A bench-top furnace heats its sample in a closed 2.45 GHz cavity. This part forms the floor and both side walls. Sizes in mm: x from the cavity's middle, y from the rear wall's outer face, z from the floor.

- Inside 360 wide, 196 high. It joins stainless sheets without open seams: rear wall at y 0.76, front frame at y 364.09, flat roof at z 196.
- A waveguide, 80 along y by 38 high, enters the left wall at y 150, z 36. A mica cover over its mouth is held to the wall by two 2.9 tapping screws, 94 apart along y.
- The insulation's two feet, 130 wide, span y 70 to 230. Keep them within 0.5 of place without fasteners.
- Cooling air, 5 l/s, enters the left wall within y 192 to 288, z 71 to 114, at 3 m/s at most. It leaves through the right wall at half that speed or less.
- No microwaves may escape by the air openings.
- The left wall also carries M3 studs for duct and wiring.
- Walls reach 90 °C.
- 200 a year.

The shell has to close tightly on three neighbours, pass air and hold the insulation in place. I make it from one 0.76 sheet of stainless 304, which welds to its stainless neighbours. It is punched and bent, so floor and walls have no seam between them.

Lips turn outward at front, rear and top, 10 from the inner faces. They give flat weld seams and leave the inside clear.

Air passes through 3 mm holes. Such a hole cuts off at about 175.7 / 3 = 59 GHz, far above 2.45. The sheet is thin, so a trace still passes: with one hole to every 14 mm², the fields damp 2.45 GHz by about 38 dB, to 1/6000. That misses the brief's "no microwaves", as any open hole would, so the brief must set a limit instead: microwave ovens are held to 5 mW/cm² at 50 mm from the outside. If the magnetron's 950 W struck the holes once, 950 / 6000 = 0.16 W would pass, or 1 mW/cm² over a half sphere of 50 mm radius. But waves in a cavity strike its walls many times, so this doesn't prove that the limit is kept. Leakage must be measured round the first furnace, as power is raised in steps to full, before it goes into use. The left wall has 282 holes, or 1990 mm², so 5 l/s enters at 2.5 m/s. The right wall has 638, or 4510 mm², and the air leaves at 1.1 m/s.

Six beads, pressed 3 high into the floor, stand round the insulation's feet with 0.3 play at their roots. The insulation is lifted over them and needs no screws. The waveguide's window and the stud holes are punched in the same blank.

The model, in build123d:

```python
"""Cavity shell. Floor and side walls with welding flanges. The origin is on the process tube's axis, in the cavity's middle, 98 above the floor and level with the rear wall's outer face.
In the constants, x counts from the cabinet's middle and z from the bench, 89 under the floor."""

from collections import namedtuple
from math import radians, tan
from build123d import *

PAIR = (-1, 1)
T_SKIN = 0.76
T_FRAME = 0.91
T_SEAT = 1.9
Thread = namedtuple("Thread", "d pitch core root")
M3 = Thread(3, 0.5, 2.5, 2.2)
M4 = Thread(4, 0.7, 3.3, 2.9)
PILOT_S = 2.2
STUD_HOLE_S = 3.1
NUT_H = {M3: 2.4, M4: 3.2}
DEPTH = 365
TUBE_X, TUBE_Z = 47, 187
CAVITY_W = 360
CAVITY_H = 196
CAVITY_FLANGE = 10
CAVITY_Y0, CAVITY_Y1 = T_SKIN, DEPTH - T_FRAME
BAY_X = TUBE_X - CAVITY_W / 2 - T_SKIN  # the cavity wall's face toward the electrics
ROOF_Z = TUBE_Z + CAVITY_H / 2 + T_SKIN
HOT_Y = 150  # middle of the hot zone and of the waveguide
GUIDE_W = 80
GUIDE_H = 38
GUIDE_Z = 125
SEAT_Z = GUIDE_Z + GUIDE_H / 2 + T_SEAT
YOKE = 80
YOKE_H = 58
MICA_PITCH = 94
AIR_GUIDE_PLAY = 0.3
AIR_GUIDE_Y, AIR_GUIDE_Z = HOT_Y + YOKE / 2 + AIR_GUIDE_PLAY, SEAT_Z + YOKE_H + AIR_GUIDE_PLAY + T_FRAME
AIR_STUDS = (21, 80)
AIR_STUD_RISE = 7.5
AIR_HOLE, AIR_PITCH = 3, (4, 3.5)
AIR_IN, AIR_IN_COUNT, AIR_OUT, AIR_OUT_COUNT = (240, 181.5), (24, 12), (70, 225), (26, 25)  # y, z of the two fields, which open 2000 and 4500 mm2
ANCHOR_REACH = 13
WALL_TIES = {"load": (52, 232, 20, 8), "motor": (88, 205, 80, 4), "rear": (165, 255, 0, 10), "front": (252, 255, 0, 15), "upper": (308, 205, -90, 15),
             "lower": (308, 150, -90, 10), "cap": (58, 122, -90, 4)}  # y, z
ROOF_TIES = {"strip": (-52, 150, 100, 11), "edge": (-112, 192, 180, 13), "earth": (-126, 34, 180, 4)}  # x, y
FIBRE_T = 40
HOT_LAYERS = 4
HOT_L = HOT_LAYERS * FIBRE_T
CRADLE_W = 130
CRADLE_Y = [HOT_Y + s * (HOT_L - FIBRE_T) / 2 for s in PAIR]
STOP_L, STOP_W, STOP_R, STOP_H, STOP_PLAY = 32, 10, 4.5, 3, 0.3  # beads in the cavity's floor, round the cradles
SHIELD_GAP = 0.4
SHIELD_SCREWS = [(x, y) for x in (-41, 41) for y in (-30, -140)]  # from the tube's axis, y
SHIELD_TIES = {name: (TUBE_X + x - ANCHOR_REACH, y, 90, 4) for name, (x, y) in zip(("sleeve", "collar"), SHIELD_SCREWS)}  # x, y; not on this part
X, Y, Z = Vector(1, 0, 0), Vector(0, 1, 0), Vector(0, 0, 1)
CUT = Mode.SUBTRACT
BASE = (Align.CENTER, Align.CENTER, Align.MIN)


def at(x, y, z, up=Z, along=None):
    """A place whose z axis is up and whose x axis is along."""
    return Plane((x, y, z), x_dir=along or (Y if abs(up.X) > 0.9 else X), z_dir=up).location


def anchor_places():
    """Each anchor's place, with x along its bundle."""
    wall = {name: at(BAY_X, y, z, -X) * Rot(Z=-heading) for name, (y, z, heading, _) in WALL_TIES.items()}
    roof = {name: Pos(x, y, ROOF_Z) * Rot(Z=heading) for name, (x, y, heading, _) in ROOF_TIES.items()}
    shield = {name: at(x, y, TUBE_Z - SHIELD_GAP / 2 - T_SKIN - NUT_H[M3], -Z) * Rot(Z=heading) for name, (x, y, heading, _) in SHIELD_TIES.items()}
    return {**wall, **roof, **shield}


def anchor_studs(names):
    return [anchor_places()[name] * Pos(0, -ANCHOR_REACH) for name in names]


def guide_studs():
    """The places of the two M3 studs on the cavity's wall that carry the air guide."""
    return [at(BAY_X, AIR_GUIDE_Y + y, AIR_GUIDE_Z + AIR_STUD_RISE, -X) for y in AIR_STUDS]


def boss(d, length, *places, mode=Mode.ADD):
    with Locations(*(places or [(0, 0, 0)])):
        Cylinder(d / 2, length, align=BASE, mode=mode)


def drill(d, depth, *places):
    boss(d, depth, *places, mode=CUT)


def pierce(d, t, *places):
    """Holes right through a sheet."""
    drill(d, t + 2, *[Location(place) * Pos(Z=-1) for place in places])


def outline(points, plane=Plane.XY):
    """A sketch through points (u, v), or (u, v, corner radius)."""
    with BuildSketch(plane) as sketch:
        Polygon(*[p[:2] for p in points], align=None)
        for u, v, r in (p for p in points if len(p) == 3):
            fillet(sketch.vertices().sort_by_distance((u, v, 0))[0], r)
    return sketch.sketch


def prism(points, length, plane=Plane.XY, mode=Mode.ADD):
    extrude(outline(points, plane), length, dir=plane.z_dir, mode=mode)


def pad(w, h, r, length, *places, mode=Mode.ADD):
    """A rounded rectangle, extruded from each place."""
    with BuildSketch(*[Plane(Location(p)) for p in places or [(0, 0, 0)]]) as sketch:
        RectangleRounded(w, h, r)
    extrude(sketch.sketch, length, mode=mode)


def mound(w, h, r, rise, draft=45):
    """A rounded rectangle whose walls lean in by the draft."""
    inset = rise * tan(radians(draft))
    with BuildPart() as form:
        with BuildSketch():
            RectangleRounded(w, h, r)
        with BuildSketch(Plane.XY.offset(rise)):
            RectangleRounded(w - 2 * inset, h - 2 * inset, r - inset)
        loft(ruled=True)
    add(form.part)


def folded(path, t, r=None):
    """The section of a sheet whose middle follows path; a third number is that bend's inside radius."""
    spots, sides = [Vector(*p[:2]) for p in path], ([], [])
    for k, spot in enumerate(spots):
        before = (spot - spots[k - 1] if k else spots[1] - spot).normalized()
        after = (spots[k + 1] - spot).normalized() if k + 1 < len(spots) else before
        mitre = Z.cross(before + after) / (1 + before.dot(after))
        turn, inside = before.cross(after).Z, path[k][2] if len(path[k]) == 3 else r or t
        for side, way in zip(sides, (1, -1)):
            p = spot + mitre * (way * t / 2)
            side.append((p.X, p.Y, inside if turn * way > 0 else inside + t) if abs(turn) > 1e-6 else (p.X, p.Y))
    return sides[1] + sides[0][::-1]


def flange(start, end, inward, up, height, t):
    """A square bend of inside radius t and its leg. start and end lie on the outside corner; the sheet runs inward from there and the leg up."""
    start, end = Vector(start), Vector(end)
    plane = Plane(start, x_dir=inward, z_dir=inward.cross(up))
    with BuildSketch(plane) as section:
        with Locations((2 * t, 2 * t)):
            Circle(2 * t)
            Circle(t, mode=CUT)
        Rectangle(2 * t, 2 * t, align=Align.MIN, mode=Mode.INTERSECT)
        with Locations((0, 2 * t)):
            Rectangle(t, height - 2 * t, align=Align.MIN)
    extrude(section.sketch, (end - start).length, dir=(end - start).normalized())


def row(pitch, count):
    """Evenly pitched places about 0."""
    return [(k - (count - 1) / 2) * pitch for k in range(count)]


def field(u, v, pitch, count):
    """The middles of a staggered field of holes about (u, v); odd rows have one hole fewer."""
    return [(u + du, v + dv) for j, dv in enumerate(row(pitch[1], count[1])) for du in row(pitch[0], count[0] - j % 2)]


def emboss(w, h, r, rise, t, *places):
    """A form with walls at 45 degrees that rises along each place's z from the sheet's face; w, h and r are those of its root."""
    with BuildPart() as form:
        mound(w, h, r, rise)
    add([place * form.part for place in places])
    add([place * Pos(0, 0, -t) * form.part for place in places], mode=CUT)


t, a, b = T_SKIN, CAVITY_W / 2, CAVITY_H / 2
y0, y1, corner = CAVITY_Y0 + 2 * t, CAVITY_Y1 - 2 * t, 2
bay = lambda y, z: at(-a, y, z - TUBE_Z, -X)
with BuildPart() as shell:
    prism(folded([(-a - t / 2, b - 2 * t), (-a - t / 2, -b - t / 2), (a + t / 2, -b - t / 2), (a + t / 2, b - 2 * t)], t), y1 - y0, Plane.XZ.offset(-y1))
    for y, inward in ((CAVITY_Y0, Y), (CAVITY_Y1, -Y)):
        flange((corner - a, y, -b), (a - corner, y, -b), inward, -Z, CAVITY_FLANGE, t)
        for side in PAIR:
            flange((side * a, y, corner - b), (side * a, y, b - corner), inward, X * side, CAVITY_FLANGE, t)
    for side in PAIR:
        flange((side * a, y0 + 0.5, b), (side * a, y1 - 0.5, b), -Z, X * side, CAVITY_FLANGE, t)
    pad(GUIDE_W, GUIDE_H, 1, t, bay(HOT_Y, GUIDE_Z), mode=CUT)
    drill(PILOT_S, t, *[bay(HOT_Y + s * MICA_PITCH / 2, GUIDE_Z) for s in PAIR])
    drill(STUD_HOLE_S, t, *[Pos(t - TUBE_X, 0, -TUBE_Z) * place for place in anchor_studs(WALL_TIES) + guide_studs()])
    # Beads keep the insulation's feet in place
    beside, beyond = ((size + STOP_W) / 2 + STOP_PLAY for size in (CRADLE_W, HOT_L))
    emboss(STOP_L, STOP_W, STOP_R, STOP_H, t, *[at(s * beside, y, -b, Z, Y) for s in PAIR for y in CRADLE_Y], *[at(0, HOT_Y + s * beyond, -b) for s in PAIR])
    # Air comes in from the air guide and leaves by the far wall
    pierce(AIR_HOLE, t, *[bay(y, z) for y, z in field(*AIR_IN, AIR_PITCH, AIR_IN_COUNT)])
    pierce(AIR_HOLE, t, *[at(a, y, z - TUBE_Z, X) for y, z in field(*AIR_OUT, AIR_PITCH, AIR_OUT_COUNT)])

result = shell.part
```
